- Holds the moving end of a cable drag chain on a lift carriage, which travels 900 mm up and down beside a fixed column.
- Datum: the outer side face of the carriage's flange. Measure forward from its two M4 threads, which are 30 mm apart, one above the other. The flange is 10 mm thick, and its rear edge is 14 mm behind the threads.
- Chain end link: 15 mm thick, 26 mm wide, on the column's side of the datum plane. Its two M3 x 8 screws lie 49 mm forward, 7 mm above and below the middle, and come through 5 mm of link from the column's side.
- Fixed plates, with their nuts and the screw ends that stand out of these, begin 30 mm forward of the link's screws.
- Load: the chain's few newtons; allow 20 N sideways for a snag.
- One per robot, 150 a year.

The link sits inside the flange's outer plane, so a flat plate on that plane reaches both without a bend.

I use 4.76 mm mild steel, cut by laser. The M3 screws arrive from the link's side with 3 mm to spare, and steel holds them well at that depth with no nuts on the far side. A snag of 20 N at 49 mm bends the plate across its two clearance holes with about 6 MPa.

It measures 74 x 50 mm. The rear edge stops 12 mm behind the carriage screws, just inside the flange. The front edge ends 13 mm past the link's screws, level with the link, and stays 17 mm clear of the fixed plates' screw ends along the whole stroke.

Two 4.5 mm holes take the carriage screws, and the two M3 holes are tapped. Tumbling takes the edge off for the cables, and zinc keeps rust away.

The model, in CadQuery:

```python
"""Chain arm.

z = 0 lies on the carriage's flange, and y points up.
x points to the rear: the link's screws are at x = 13, the carriage's at x = 62.
"""

import cadquery as cq

STEEL = 4.76
CLEAR = {3: 3.4, 4: 4.5, 5: 5.5, 6: 6.6}
PROFILE = (30, 60)
FRAME_Y = 10
FRAME_REAR = FRAME_Y + PROFILE[1] / 2
BLOCK_H = 28
CARRIAGE_T = 8
CARRIAGE_Y = FRAME_REAR + BLOCK_H
ARM_H = 50
ARM_SCREW_Y = 62
ARM_SCREW_PITCH = 30
CHAIN_ARM_Z = 465
CHAIN = (15, 26)
CHAIN_Y = 13
CHAIN_FIXED_Z = 935


def grid(pitch, at=(0, 0)):
    """The corners of a rectangular hole pattern."""
    return sorted({(at[0] + i * pitch[0] / 2, at[1] + k * pitch[1] / 2) for i in (-1, 1) for k in (-1, 1)})


CHAIN_SCREW_Z = [[z + s * 7 for s in (-1, 1)] for z in (CHAIN_ARM_Z, CHAIN_FIXED_Z)]
CHAIN_ARM_TAPS = {3: [(CHAIN_Y, z - CHAIN_ARM_Z) for z in CHAIN_SCREW_Z[0]]}


def tapped_holes(body, taps):
    for d, points in taps.items():
        body = body.faces(">Z").workplane(origin=(0, 0, 0)).pushPoints(points).hole(d)
    return body


def arm_blank(front):
    rear = CARRIAGE_Y + CARRIAGE_T - 2
    return (
        cq.Workplane("XY")
        .center((front + rear) / 2, 0)
        .box(rear - front, ARM_H, STEEL, centered=(True, True, False))
        .edges("|Z")
        .fillet(4)
        .faces(">Z")
        .workplane(origin=(0, 0, 0))
        .pushPoints(grid((0, ARM_SCREW_PITCH), (ARM_SCREW_Y, 0)))
        .hole(CLEAR[4])
    )


arm = tapped_holes(arm_blank(CHAIN_Y - CHAIN[1] / 2), CHAIN_ARM_TAPS)

result = arm
```
